Each crank shaft of a rack-lifting robot runs in two ball bearings, one in each chassis wall. The left one fixes the shaft lengthwise. Design the holder for the right one. Datum: the wall's outer face.

- Bearing: 6205, 52 mm outside, 15 mm wide, sitting from 9 mm inside the face to 6 mm outside it.
- It must be free to shift by at least 1 mm either way, as the welded chassis varies in width.
- Wall: 10 mm thick, bored 60 mm, with four M6 threads on a 72 mm circle. A slot 37 mm wide, through which the shaft is lowered in, runs from the bore up to the wall's top edge; the threads stand at 45° to it.
- Radial load up to 3 kN.
- The holder goes on from outside once the shaft is in place. The shaft's end, with a 30 mm washer and a screw, must then be reachable and free to turn.
- A moving arm passes 38 mm outside the wall.
- Two a robot, 2,000 a year; damp air.

The bearing has to slide in its seat while the holder stays put. I therefore bore the seat to 52.02 mm, a light sliding fit, and put its shoulder 1.5 mm beyond the bearing's outer face. Inward the seat is open, with a 0.5 mm chamfer at its mouth, so a shift of 1 mm still leaves 13.5 mm of the ring supported. The load is mild even then: 3,000/(52 × 13.5) = 4.3 MPa.

A spigot of 59.96 mm enters the wall's bore by 9 mm and carries the load, so the four screws only hold the flange. The wall's slot takes just the top 76° of the bore's rim and is far too narrow to let the spigot out. That flange is 84 mm across and 10 mm thick, with 6.6 mm holes. The screw heads end well short of the moving arm.

The shoulder's lip is open to 46 mm. The shaft's washer and screw turn freely inside it and can be reached with a key.

Everything is round apart from four holes, so the part is turned from S235 and drilled. Zinc plating keeps rust away except at the fits, which are masked and stay bare. Seat and spigot are therefore greased at assembly; otherwise rust could lock the bearing that has to slide.

The part in OpenSCAD (millimetres):

```openscad
// Floating housing. On the right: its bearing slides to suit the chassis' width.

$fn = 192;

STEEL_T = 10;
SIDE_Y = 192;
BEARING_FLOAT = 1.5;
PIN_PLAY = 0.04;

// 6205
BEARING_D = 52;
BEARING_W = 15;
HOUSING_D = 84;
SPIGOT_D = 60;
HOUSING_SCREW_R = 36;
HOUSING_T = 10;

CLEAR_M6 = 6.6;  // ISO 273 medium
LEAD_IN = 0.5;
eps = 0.01;

BEARING_Y = SIDE_Y + 1;
HOUSING_NECK = SIDE_Y + STEEL_T - BEARING_Y;

module housing_holes() {
    for (angle = [45 : 90 : 315])
        rotate([0, 0, angle])
            translate([HOUSING_SCREW_R, 0, -eps])
                cylinder(d = CLEAR_M6, h = HOUSING_T + 2 * eps);
}

// For a bearing seat of that diameter, whose shoulder stands that far off the bearing.
module housing_profile(seat, room) {
    shoulder = BEARING_W - HOUSING_NECK + room;
    seat_r = seat / 2;
    spigot_r = (SPIGOT_D - PIN_PLAY) / 2;
    housing_r = HOUSING_D / 2;
    bore_r = (BEARING_D - 6) / 2;

    polygon([
        [seat_r, -HOUSING_NECK + LEAD_IN],
        [seat_r + LEAD_IN, -HOUSING_NECK],
        [spigot_r - LEAD_IN, -HOUSING_NECK],
        [spigot_r, -HOUSING_NECK + LEAD_IN],
        [spigot_r, 0],
        [housing_r - LEAD_IN, 0],
        [housing_r, LEAD_IN],
        [housing_r, HOUSING_T - LEAD_IN],
        [housing_r - LEAD_IN, HOUSING_T],
        [bore_r, HOUSING_T],
        [bore_r, shoulder],
        [seat_r, shoulder]
    ]);
}

module housing() {
    difference() {
        rotate_extrude()
            housing_profile(BEARING_D + 0.02, BEARING_FLOAT);
        housing_holes();
    }
}

housing();
```
